- Joins the sun gear of a servo gearbox to a plain motor shaft, and runs in a bearing of its own.
- Datum: the end at the sun, z = 0, with z toward the motor.
- Sun gear: solid shank 9.03 in diameter, 15 long, entering at z = 0.
- Planet carrier: its bore, 18 in diameter, turns round this part from z = 0 to 7, at another speed.
- Ball bearing 20 x 37 x 9 at z = 13 to 22, to be fixed both ways.
- Shaft seal for 25 mm, at z = 24.6 to 29.6. Oil lies on the sun's side, and the motor's side must stay dry.
- Motor shaft 14 k6, its end at z = 17.
- A clamp ring of 16 mm bore at z = 30 to 41 squeezes this part onto the shaft.
- 4.3 N m peak, both ways, at 6,000 /min.
- 5,000 a year.

Everything lies on one axis, so the hub is turned from 42CrMo4 bar. The sun's shank is pressed 0.03 mm into a 9 mm bore. This drives without a key and closes the way for oil. A step with a 7 mm hole stops the shank at 15 mm. Outside, the nose is 16 mm, which leaves 1 mm all round to the carrier.

The bearing sits against the 25 mm shoulder at z = 22, with a circlip groove on its other side. The 25 mm land is hardened under the seal's lip, then ground. The seal comes on from the motor's side, where the land has only a 0.3 mm chamfer. That leaves an edge of 24.4 mm, and the free lip is about 24 mm. A longer lead-in has no room, as the seal ends 0.4 mm before the land does. So the seal is greased and pushed on over a tapered fitting sleeve, from under 23 mm to just over 25 mm, as the bare edge can cut or fold its lip. The fitting sleeve's thin rim reaches over the chamfer onto the land, and it is drawn off toward the motor before the clamp ring goes on.

Behind it the hub becomes a sleeve of 15.98 outside and 14.03 inside. Its wall is just under 1 mm, thin enough to close the few hundredths to the shaft. A slit 1 mm wide runs across both sides from z = 30.5. It starts behind the seal, so no oil reaches it.

The model, in build123d:

```python
"""Input hub."""

import math
from build123d import *

def C(size):
    return "chamfer", size


BEARING_GRIP = 0.01
INPUT_SEAL = (25, 40, 5)
INPUT_BEARING = (20, 37, 9, 25.5)
SUN_SEAT_D = 9
SUN_SEAT_LENGTH = 15
HUB_X, HUB_LENGTH, HUB_NOSE_D, SLEEVE_D, SLEEVE_Z, SLIT, SLIT_Z = -47, 41.5, 16, 16, 30, 1, 30.5
HUB_BORE = 14.03
INPUT_BEARING_X = -34
HUB_SEAT_D, HUB_BEARING_Z = INPUT_BEARING[0] + BEARING_GRIP, INPUT_BEARING_X - HUB_X
HUB_CLIP = (19, HUB_BEARING_Z - 1.3, 1.3)  # DIN 471, 20 x 1.2
HUB_OUTSIDE = [(HUB_NOSE_D, 0, C(0.5)), (HUB_NOSE_D, 10), (HUB_SEAT_D, 10, C(0.5)), (HUB_SEAT_D, HUB_BEARING_Z + INPUT_BEARING[2]), (INPUT_SEAL[0], HUB_BEARING_Z + INPUT_BEARING[2]),
               (INPUT_SEAL[0], SLEEVE_Z, C(0.3)), (SLEEVE_D - 0.02, SLEEVE_Z), (SLEEVE_D - 0.02, HUB_LENGTH, C(0.3))]  # the seal passes the land's small chamfer on a fitting sleeve
HUB_INSIDE = [(SUN_SEAT_D, 0, C(0.4)), (SUN_SEAT_D, SUN_SEAT_LENGTH), (7, SUN_SEAT_LENGTH), (7, 16.5), (HUB_BORE, 16.5), (HUB_BORE, HUB_LENGTH, C(0.3))]


def broken(corners):
    """A closed outline with its chamfers and rounds laid in: (diameter, z, radius of the arc that leads there, index of its corner)."""
    points = [Vector(corner[0] / 2, corner[1]) for corner in corners]
    laid = []
    for k, (corner, here) in enumerate(zip(corners, points)):
        if len(corner) == 2:
            laid.append((corner[0], corner[1], 0, k))
            continue
        kind, size = corner[2]
        back, ahead = (points[k - 1] - here).normalized(), (points[(k + 1) % len(points)] - here).normalized()
        reach = size if kind == "chamfer" else size / math.tan(math.acos(back.dot(ahead)) / 2)
        start, end = here + back * reach, here + ahead * reach
        laid += [(2 * start.X, start.Y, 0, k), (2 * end.X, end.Y, math.copysign(size, back.cross(ahead).Z) * (kind == "round"), k)]
    return laid


def half_section(outside, inside=None):
    """The half section between two outlines that both run from front to rear; with one outline it reaches the axis."""
    laid = broken(outside + (inside or [(0, outside[0][1]), (0, outside[-1][1])])[::-1])
    with BuildSketch(Plane.XZ) as sketch:
        with BuildLine():
            for (d0, z0, *_), (d1, z1, radius, _) in zip(laid, laid[1:] + laid[:1]):
                if radius:
                    RadiusArc((d0 / 2, z0), (d1 / 2, z1), radius)
                elif math.dist((d0, z0), (d1, z1)) > 1e-6:
                    Line((d0 / 2, z0), (d1 / 2, z1))
        make_face()
    return sketch.sketch


def ring_section(bore, outside, z, width):
    return half_section([(outside, z), (outside, z + width)], [(bore, z), (bore, z + width)])


def groove_section(floor, z, width, inside=False):
    return ring_section(floor - 6, floor, z, width) if inside else ring_section(floor, floor + 6, z, width)


def rear_face(z):
    return Plane.XY.offset(z)


with BuildPart() as part:
    revolve(half_section(HUB_OUTSIDE, HUB_INSIDE), Axis.Z)
    revolve(groove_section(*HUB_CLIP), Axis.Z, mode=Mode.SUBTRACT)
    with BuildSketch(rear_face(SLIT_Z)):
        Rectangle(SLIT, 2 * SLEEVE_D)
    extrude(amount=HUB_LENGTH, mode=Mode.SUBTRACT)

result = part.part
```
